Design the shell that protects a depth camera hanging over open food, where it is hosed down every day. The camera is 124 x 32 mm and 42 mm deep, weighs 240 g, and is held from behind by two M4 screws 45 mm apart about the centre of its back. From that same centre, four 8 mm square threaded posts stand at 79 mm lengthwise and 24 mm crosswise; they carry a flat 170 x 60 mm window lid on the open side. The cable leaves through an M16 gland in the middle of one short end, with its lock nut inside. The yearly need is 600 shells.

Folding gives a five-sided box from one blank, with no seam across its back. The sheet is 304, 2 mm thick: it stands washing and takes the posts by welding.

The outside is 170 x 60 x 52 mm, to match the lid. Inside, the 166 mm length leaves 21 mm at each end of the camera, room for the gland's nut and the cable. The depth is 2 mm of sheet, 42 mm of camera and 8 mm of air before the lid. The posts stand 13 mm beyond the camera's ends.

The four walls stop short of each other at the corners, so they fold without colliding. The square posts stand behind those gaps and back the weld that closes them. The back has two 4.5 mm holes for the camera's screws, and one short wall has a 16.5 mm hole for the gland, at half depth.

The part in OpenSCAD (millimetres):

```openscad
/* Camera housing, open side down. The origin is the middle of its back's outside, 2 mm above the camera's back. */

$fn = 96;

THIN = 2;
STUD_HOLE = 16.5;
CAMERA_BOX = [170, 60, 52];
CAMERA_SCREWS = [[-22.5, 0], [22.5, 0]];
CLEAR_4 = 4.5;  // clearance hole for an M4 screw

long = CAMERA_BOX[0];
wide = CAMERA_BOX[1];
high = CAMERA_BOX[2];
t = THIN;
bend = t;  // inner bend radius
eps = 0.01;


// Area under a back with corners of radius r, down to y = low.
module arch(size, r, low) {
    x = size / 2 - bend - t;
    y = -bend - t;
    hull() {
        for (s = [-1, 1])
            translate([s * x, y]) circle(r);
        translate([-x - r, low]) square([2 * (x + r), y - low]);
    }
}


// Section of folded sheet: a back with a wall down each side.
module strip(size) {
    difference() {
        arch(size, bend + t, -high);
        arch(size, bend, -high - eps);
    }
}


module folded(size, other) {
    linear_extrude(height = other - 4 * t, center = true)
        strip(size);
}


module camera_housing() {
    difference() {
        union() {
            rotate([90, 0, 0]) folded(long, wide);
            rotate([90, 0, 90]) folded(wide, long);
        }
        for (p = CAMERA_SCREWS)
            translate([p[0], p[1], -t - eps])
                cylinder(d = CLEAR_4, h = t + 2 * eps);
        translate([-long / 2 - eps, 0, -high / 2])
            rotate([0, 90, 0])
                cylinder(d = STUD_HOLE, h = t + 2 * eps);
    }
}


camera_housing();
```
